A router's cutting tool rides up and down on this piece. The tool weighs 0.7 kg and has a 48 mm round body and a 19 mm threaded nose; its axis is 41 mm ahead of the height screw. Heights count from the lower ledge, where the slide comes to rest. There the nose lies 26 to 33 mm below, and the body can be gripped from 27 mm upward. Two 8 mm rods stand 17 mm either side of the screw and carry ball bushes, 15 x 45 mm, rated 431 N. The screw's nut has a 22 mm flange, a 10.2 mm barrel and four holes on a 16 mm circle. The upper ledge is 119.5 mm up, and 60 mm of travel must remain. The channel behind is 54.6 mm wide and 16 mm deep from the screw's axis; the lower ledge reaches 14 mm forward. Cutting pushes the nose with 20 N in any horizontal direction. Build 20 a year.

Every important bore is vertical: two bushes, nut, body and nose. I print the holder upside down in PETG so that they all come out round, then bore the bush seats to 14.94 mm.

The body is gripped by a ring 25.5 mm tall with an 8 mm wall, closed across a 3 mm slit by two M3 screws. A gusseted arm passes ahead of the lower ledge to a second ring, 6.5 mm thick, whose 19.2 mm bore steadies the nose.

The nose lies 57 mm below the bushes' middle, so 20 N gives 1.14 N m, or 19 N on each bush over some 30 mm. Add 10 N directly, and 20 x 41 / 34 = 24 N of sideways twist, against 431 N.

The housing is 52.5 mm tall, which leaves 67 mm of travel. The nut sits 6 mm deep between the bushes. Its flange laps 1.5 mm over each of them and so keeps both in.

The part in build123d (millimetres):

```python
"""Tool holder, at rest on the lower ledge, which is at z = 105; the height screw's axis is x = y = 0, and the tool lies toward -y."""

import math
from functools import cache
from build123d import *

PRESS = 0.06  # on the diameter of a bearing or bush
LEAD_IN = 0.5
EDGE = 1
M3_HOLE, M3_SINK = 3.4, 6.4
M3_NUT_AF = 5.7
PILOT_D, PILOT_DEEP = 2.4, 11  # for 2.9 thread-forming screws
NUT_CIRCLE = 16
NUT_POCKET, NUT_BORE = 22.4, 10.4
BODY_Z = (85, 244.5)
LEDGE_H = 20
LEDGE_Z = (BODY_Z[0] + LEDGE_H, BODY_Z[1] - LEDGE_H)
ROD_X = 17
HEAD_SINK = 3.5
CLAMP_GRIP = 25.5  # from the head of an M3 x 30 to its lock nut
TOOL_Y = -41
HOLDER_W, HOLDER_BACK, HOLDER_R, HOLDER_BLEND = 53, 13, 7, 20
HOLDER_Z = (LEDGE_Z[0], 157.5)
RING_D, RING_BORE, RING_Z = 64, 48, 132  # for a 48 mm tool body
JAW_W, JAW_FRONT, JAW_SLIT = 34, -76, 3
JAW_SCREW_Y, JAW_SCREW_Z = -70.5, (138, 151.5)
JAW_NUT_X = JAW_W / 2 - HEAD_SINK - CLAMP_GRIP
BUSH_D, BUSH_L, BUSH_LIP = 15, 45, 12.5  # LM8LUU
BUSH_SEAT = BUSH_D - PRESS
HOLDER_POCKET = 6
NOSE_D, NOSE_BORE = 40.4, 19.2  # takes the tool's 3/4-12 UN nose
NOSE_Z = (72, 78.5)
ARM_BACK, ARM_HEEL, ARM_HEEL_Z = -15, -17.5, 100
ARM_FRONT, ARM_KNEE_Z, ARM_TOE = -24.5, 116, -35.5
ARM_HOLLOW, ARM_EDGE = 42, 1.5
RIGHT = (1, 0, 0)
LEFT = (-1, 0, 0)
UP = (0, 0, 1)
DOWN = (0, 0, -1)
ABOVE, BELOW = (Align.CENTER, Align.CENTER, Align.MIN), (Align.CENTER, Align.CENTER, Align.MAX)
BOTH = (-1, 1)


def aim(at, out, along=None):
    """A place whose z points out of a face, with its x along a given way."""
    return Plane(origin=at, x_dir=along, z_dir=out).location


def about(width, middle=0):
    return middle - width / 2, middle + width / 2


def slab(xs, ys, zs, mode=Mode.ADD):
    """A box between two values on each axis."""
    with Locations(tuple(sum(span) / 2 for span in (xs, ys, zs))):
        Box(*(abs(b - a) for a, b in (xs, ys, zs)), mode=mode)


def sink(d, depth, lead=0):
    """A flat-bottomed hole below each current place, with its lead-in."""
    Cylinder(d / 2, depth, align=BELOW, mode=Mode.SUBTRACT)
    if lead:
        Cone(d / 2, d / 2 + lead, lead, align=BELOW, mode=Mode.SUBTRACT)


def nut_trap(depth, flats=M3_NUT_AF):
    """Hexagonal pocket for a nut below each current place."""
    for turn in (0, 60, 120):
        Box(flats * math.tan(math.radians(30)), flats, depth, rotation=(0, 0, turn), align=BELOW, mode=Mode.SUBTRACT)


def lead_nut_seat(depth, through, screws, first):
    """Flange pocket, barrel bore and screw pilots for a Tr8 nut."""
    sink(NUT_POCKET, depth, LEAD_IN)
    sink(NUT_BORE, through)
    with Locations((0, 0, -depth)):
        sink(NUT_BORE, LEAD_IN, LEAD_IN / 2)
        with PolarLocations(NUT_CIRCLE / 2, screws, first):
            sink(PILOT_D, PILOT_DEEP)


def nose_arm():
    """Gusseted arm from the clamp ring down to the nose ring."""
    half, radius, back = HOLDER_W / 2, NOSE_D / 2, ARM_BACK - TOOL_Y
    angle = math.atan2(back, half) - math.acos(radius / math.hypot(half, back))
    x, y = radius * math.cos(angle), TOOL_Y + radius * math.sin(angle)
    tip = TOOL_Y - NOSE_D
    with BuildPart() as arm:
        with BuildSketch(Plane.XY.offset(NOSE_Z[0])):
            with BuildLine():
                Polyline((x, y), (half, ARM_BACK), (-half, ARM_BACK), (-x, y))
                ThreePointArc((-x, y), (0, TOOL_Y - radius), (x, y))
            make_face()
        extrude(amount=RING_Z - NOSE_Z[0])
        with BuildSketch(Plane.YZ):
            Polygon((tip, NOSE_Z[0]), (ARM_HEEL, NOSE_Z[0]), (ARM_BACK, ARM_HEEL_Z), (ARM_BACK, RING_Z), (ARM_FRONT, RING_Z), (ARM_FRONT, ARM_KNEE_Z), (ARM_TOE, NOSE_Z[1]), (tip, NOSE_Z[1]), align=None)
        extrude(amount=half, both=True, mode=Mode.INTERSECT)
        chamfer([e for e in arm.edges() - arm.edges().filter_by(Axis.X) if e.center().Y < ARM_FRONT + EDGE and NOSE_Z[1] - EDGE < e.center().Z < RING_Z - EDGE], ARM_EDGE)
        with Locations((0, TOOL_Y, NOSE_Z[1])):
            Cone(ARM_HOLLOW / 2, RING_BORE / 2, RING_Z - NOSE_Z[1], align=ABOVE, mode=Mode.SUBTRACT)
        with Locations(aim((0, TOOL_Y, NOSE_Z[0]), DOWN)):
            sink(NOSE_BORE, NOSE_Z[1] - NOSE_Z[0], EDGE)
    return arm.part


@cache
def make_tool_holder():
    low, high = HOLDER_Z
    with BuildPart() as holder:
        with BuildSketch(Plane.XY.offset(RING_Z)) as plan:
            with Locations((0, (HOLDER_BACK + TOOL_Y) / 2)):
                Rectangle(HOLDER_W, HOLDER_BACK - TOOL_Y)
            fillet(plan.vertices().group_by(Axis.Y)[-1], HOLDER_R)
            with Locations((0, TOOL_Y)):
                Circle(RING_D / 2)
            fillet([v for v in plan.vertices() if TOOL_Y + EDGE < v.Y < 0], HOLDER_BLEND)
            with Locations((0, (JAW_FRONT + TOOL_Y) / 2)):
                Rectangle(JAW_W, TOOL_Y - JAW_FRONT)
        extrude(amount=high - RING_Z)
        chamfer(holder.edges().group_by(Axis.Z)[-1] + holder.edges().filter_by(Axis.Z).group_by(Axis.Y)[0], EDGE)
        with BuildSketch(Plane.XY.offset(low)) as housing:
            with Locations((0, (HOLDER_BACK + ARM_BACK) / 2)):
                Rectangle(HOLDER_W, HOLDER_BACK - ARM_BACK)
            fillet(housing.vertices().group_by(Axis.Y)[-1], HOLDER_R)
        extrude(amount=RING_Z - low)
        with Locations((0, TOOL_Y, high)):
            sink(RING_BORE, high - RING_Z, EDGE)
        add(nose_arm())
        slab(about(JAW_SLIT), (JAW_FRONT, TOOL_Y), (RING_Z, high), Mode.SUBTRACT)
        with Locations(*[aim((JAW_W / 2, JAW_SCREW_Y, z), RIGHT) for z in JAW_SCREW_Z]):
            sink(M3_HOLE, JAW_W)
            with Locations((0, 0, RING_D / 4)):
                sink(M3_SINK, RING_D / 4 + HEAD_SINK)
        with Locations(*[aim((-RING_D / 2, JAW_SCREW_Y, z), LEFT, UP) for z in JAW_SCREW_Z]):
            nut_trap(RING_D / 2 + JAW_NUT_X)
        with Locations(*[(s * ROD_X, 0, high) for s in BOTH]):
            sink(BUSH_SEAT, HOLDER_POCKET + BUSH_L, LEAD_IN / 2)
            sink(BUSH_LIP, high - low)
        with Locations((0, 0, high)):
            lead_nut_seat(HOLDER_POCKET, high - low, 4, 45)
    return holder.part


result = make_tool_holder()
```
